Twelve M24 rods end above an electrolyzer stack, each with a round nut 60 mm across that sets a spring and must not move again. This part lies on all twelve nuts, beneath toothed washers of 47 mm and lock nuts tightened with 250 N m; it has to keep that turn from reaching the round nuts, and to tie the rods' ends together. The rods stand at (±130, 0 and ±65) and (0 and ±77, ±107) mm from the centre, with 64 mm of free thread above the round nuts for everything. Fitters lift it off at each overhaul, in damp air; 100 a year.

A single plate over all the rods can't turn with any one of them, so the friction of a lock nut and washer ends in the plate.

It is a closed band, 60 mm wide, that follows the line of the rods. That width covers the round nuts' tops and leaves 6.5 mm outside each washer. The middle stays open. Overall it measures 320 × 274 mm.

The sheet is 4 mm thick stainless 304, laser-cut. The twelve holes are 25 mm, half a millimetre clear of the rods all round, so the plate drops over all of them at once.

Inner corners have a radius of 10, and the outer ones follow the rods at 30. The outline and the window are broken by 0.4 on both faces, as fitters lift the plate by them. The rod holes stay sharp.

CAD program (CadQuery, mm):

```python
"""Ring plate. It ties the rods' ends together, and keeps the turn of a lock nut from reaching the round nut below."""

import cadquery as cq

DEBURR = 0.4
ROD_X, ROD_Y = 130, 107
ROD_PITCH_X, ROD_PITCH_Y = 77, 65
END_RODS = [(side * ROD_X, k * ROD_PITCH_Y) for side in (-1, 1) for k in (-1, 0, 1)]
SIDE_RODS = [(k * ROD_PITCH_X, side * ROD_Y) for side in (-1, 1) for k in (-1, 0, 1)]
RODS = END_RODS + SIDE_RODS
RING_W, RING_T, RING_HOLE, RING_INNER_R = 60, 4, 25, 10

line_of_rods = cq.Workplane("XY").polyline(
    [
        (ROD_X, -ROD_PITCH_Y),
        (ROD_X, ROD_PITCH_Y),
        (ROD_PITCH_X, ROD_Y),
        (-ROD_PITCH_X, ROD_Y),
        (-ROD_X, ROD_PITCH_Y),
        (-ROD_X, -ROD_PITCH_Y),
        (-ROD_PITCH_X, -ROD_Y),
        (ROD_PITCH_X, -ROD_Y),
    ]
).close().val()

window = (
    cq.Workplane("XY")
    .newObject([line_of_rods])
    .toPending()
    .offset2D(-RING_W / 2)
    .extrude(RING_T)
    .edges("|Z")
    .fillet(RING_INNER_R)
)

result = (
    cq.Workplane("XY")
    .newObject([line_of_rods])
    .toPending()
    .offset2D(RING_W / 2)
    .extrude(RING_T)
    .cut(window)
    .faces("|Z")
    .edges()
    .chamfer(DEBURR)
    .faces(">Z")
    .workplane(origin=(0, 0, 0))
    .pushPoints(RODS)
    .hole(RING_HOLE)
)
```
